A battery toy for young children needs a door under its three AA cells, 200,000 a year. Datum: centre of the recess at the base's outer face, z into the toy, mm.
- The recess is 60 x 47.6, corners 2.5, 2 deep, with a 0.5 radius round its inner edge.
- On the +Y side it runs on as an ear 16 wide, to y 33. At (0, 28.5) a bore of 7.6 goes from z 2 to 4, where the screw's hole starts.
- On the -Y side two openings, 7.6 wide at x ±21, lead inside from z 1.5 to 3.8, above a floor 1.5 thick.
- At x 20 the +Y edge has room for a fingernail.
- The screw is 2.3 x 14, head 4.4 x 1.9, with a 1.6 waist 8 long under the head. It must stay with the door.
- Only a tool may open it. It carries the cells' 0.7 N and knocks.

One screw is enough if the far edge hooks in, so the door is a 2 mm ABS plate with two tongues, 7 mm wide, that reach 3.5 mm over the base's floor. That leaves them hold to spare when the cells bend the plate.

The plate is 0.2 mm smaller than the recess all round, and a 0.35 mm chamfer on its inner edge clears the recess's radius. The head needs 2 mm of depth to lie flush, which would use up the whole plate. So a cup rises 2 mm behind it into the bore. The hole through the cup is 2 mm: the 2.3 mm thread cuts through once, and then the 1.6 mm waist turns freely and can't drop out.

A 1 mm step behind the edge gives the fingernail its grip. It moulds in a straight pull with a stepped parting under the tongues, and the gate goes on a tongue's tip, out of sight.

The model, in CadQuery:

```python
"""Battery door, drawn in the frame of the base (the tub): z 0 is the ground, and the brief's datum lies at (0, 10, 7.5)."""

import cadquery as cq

LEAD_IN = 0.35
CORNER_R = 0.7
FLOOR_Z = 7.5
WALL = 1.5
INSIDE_Z = FLOOR_Z + WALL
WELL_Y = 10
WELL_L = 57
WELL_W = 44.6
DOOR_T, DOOR_GAP, DOOR_R, EAR_D, EAR_W, EAR_Y, HEAD_BORE, HEAD_SINK = 2, 0.2, 2.5, 7.6, 16, 28.5, 4.9, 2
LEDGE_Z = FLOOR_Z + DOOR_T
RECESS_L = WELL_L + 3
RECESS_W = WELL_W + 3
TONGUE_X, TONGUE_W, TONGUE_T, TONGUE_OUT = 21, 7, 1.8, 3.5
NAIL_X, NAIL_L, NAIL_W = 20, 8, 2.2
LIP_D = 2

edge = WELL_Y - RECESS_W / 2
ear = (
    cq.Workplane("XY", origin=(0, WELL_Y + EAR_Y - EAR_D / 2 + CORNER_R, FLOOR_Z))
    .rect(EAR_W - 2 * DOOR_GAP, 2 * EAR_D - 2 * DOOR_GAP)
    .extrude(DOOR_T)
    .edges("|Z")
    .fillet(EAR_D / 2 - DOOR_GAP)
)
door = (
    cq.Workplane("XY", origin=(0, WELL_Y, FLOOR_Z))
    .rect(RECESS_L - 2 * DOOR_GAP, RECESS_W - 2 * DOOR_GAP)
    .extrude(DOOR_T)
    .edges("|Z")
    .fillet(DOOR_R - DOOR_GAP)
    .union(ear)
)
# Its inner edge clears the recess's rounded corner
door = door.faces(">Z").edges().chamfer(LEAD_IN)

# A cup sinks the screw's head. The screw cuts its way through the narrow lip once, and is then captive by its waist
cup = cq.Solid.makeCone(
    EAR_D / 2 - DOOR_GAP - 0.05, EAR_D / 2 - DOOR_GAP - 0.15, HEAD_SINK, pnt=cq.Vector(0, WELL_Y + EAR_Y, LEDGE_Z)
)
screw = cq.Workplane("XY", origin=(0, WELL_Y + EAR_Y, FLOOR_Z))
lip_lead_in = cq.Solid.makeCone(
    LIP_D / 2 + LEAD_IN, LIP_D / 2, LEAD_IN, pnt=cq.Vector(0, WELL_Y + EAR_Y, FLOOR_Z + HEAD_SINK)
)
door = (
    door.union(cq.Workplane(obj=cup))
    .cut(screw.circle(HEAD_BORE / 2).extrude(HEAD_SINK))
    .cut(screw.circle(LIP_D / 2).extrude(HEAD_SINK + DOOR_T))
    .cut(cq.Workplane(obj=lip_lead_in))
)

# A step behind the edge takes a fingernail
door = door.cut(
    cq.Workplane("XY", origin=(NAIL_X, edge + RECESS_W - DOOR_GAP, LEDGE_Z)).box(NAIL_L, NAIL_W, DOOR_T)
)

# The tongues reach further over the floor than the door draws back if the cells bend it to the ground
under, top, tip = INSIDE_Z + 0.15, INSIDE_Z + TONGUE_T, edge - TONGUE_OUT
for x in (-TONGUE_X, TONGUE_X):
    door = door.union(
        cq.Workplane("YZ", origin=(x, 0, 0))
        .polyline(
            [
                (edge + 3.6, LEDGE_Z),
                (edge + 2.2, top),
                (tip, top),
                (tip, under + 0.4),
                (tip + 0.6, under),
                (edge + 3.6, under),
            ]
        )
        .close()
        .extrude(TONGUE_W / 2, both=True)
    )

result = door
```
